Holds the motor driver upright inside a turntable's case. Datum: the base's top, the driver's middle, and the plane of its flat back.

- Driver: 118 long, 76 high, 34 deep, about 0.3 kg. Its back is the heat sink. M4 slots at both ends, 112 apart, 51 above the base. Terminals on top.
- The driver faces the case wall. The wall's lower flange starts 18.5 in front of the driver's back. Its upper flange overhangs the driver and comes to 14 in front of the back at its widest.
- Behind the back there are 27 mm to the reducer.
- Base: two countersunk M4 × 8 screws from below, 72 apart, 10 in front of the driver's back.
- Driver and holder go in together from above, after the wall is in place, and nobody can reach a nut down there.
- Van transport; up to 40 °C.
- 100 a year.

An angle is enough: an upright web for the driver and a foot for the base. It is laser-cut from 2 mm galvanised sheet and folded once, with no coating to follow and bare metal against the heat sink.

The foot turns toward the wall, under the driver, because that is where the base's screws are. It reaches 17 mm in front of the driver's back and so stops 1.5 mm short of the wall's flange.

The web is 93 mm high and 126 wide, which covers the whole back and leaves 7 mm outside each M4 centre. The foot needs to span only 72 mm between screws, so it is 100 wide; the web widens 10 mm above the base.

All four holes are 5.4 mm for clinched M4 nuts. The driver is screwed on at the bench, and the assembly is then fastened from below without anyone holding a nut.

To pass the wall's upper flange, the assembly goes down 34 − 14 = 20 mm nearer the reducer and is then moved out to its screws. M4 × 8 screws through the driver's 3 mm ears end 5 mm behind its back, so 2 of the 27 mm are left on the way down.

CAD program (CadQuery, mm):

```python
"""Driver bracket. Angle that stands free on the base. The web's face toward the reducer is y = 0, so the driver's flat back lies on y = 2. The driver's middle is x = 0, the base's top z = 0."""

import cadquery as cq

WALL = 2
BASE_TOP = 39
BEND_R = 2
DRIVER_AT = (-72, 90)
DRIVER_PITCH = 112
BRACKET_Y, BRACKET_L, BRACKET_FOOT_L, BRACKET_FOOT_Y, BRACKET_TOP = 102, 126, 100, 121, 132
BRACKET_SCREWS = [(DRIVER_AT[0] + s * 36, 114) for s in (-1, 1)]
DRIVER_SCREWS = [(DRIVER_AT[0] + s * DRIVER_PITCH / 2, DRIVER_AT[1]) for s in (-1, 1)]
CLINCH = {4: (5.4, 7.9, 2), 5: (6.4, 8.7, 2), 6: (8.7, 11, 4)}  # hole, body, height

top = BRACKET_TOP - BASE_TOP
foot = BRACKET_FOOT_Y - BRACKET_Y
outer_r = BEND_R + WALL

web = (
    cq.Workplane("XY", origin=(0, 0, 10))
    .box(BRACKET_L, WALL, top - 10, centered=(True, False, False))
    .edges("|Y")
    .fillet(4)
)

bracket = (
    cq.Workplane("YZ")
    .moveTo(foot, 0)
    .lineTo(foot, WALL)
    .lineTo(outer_r, WALL)
    .tangentArcPoint((WALL, outer_r), relative=False)
    .lineTo(WALL, top)
    .lineTo(0, top)
    .lineTo(0, outer_r)
    .tangentArcPoint((outer_r, 0), relative=False)
    .close()
    .extrude(BRACKET_FOOT_L / 2, both=True)
    .union(web)
)

bracket = (
    bracket.copyWorkplane(cq.Workplane("XZ"))
    .pushPoints([(x - DRIVER_AT[0], z - BASE_TOP) for x, z in DRIVER_SCREWS])
    .hole(CLINCH[4][0], WALL)
)
bracket = (
    bracket.copyWorkplane(cq.Workplane("XY", origin=(0, 0, WALL)))
    .pushPoints([(x - DRIVER_AT[0], y - BRACKET_Y) for x, y in BRACKET_SCREWS])
    .hole(CLINCH[4][0], WALL)
)

result = bracket
```
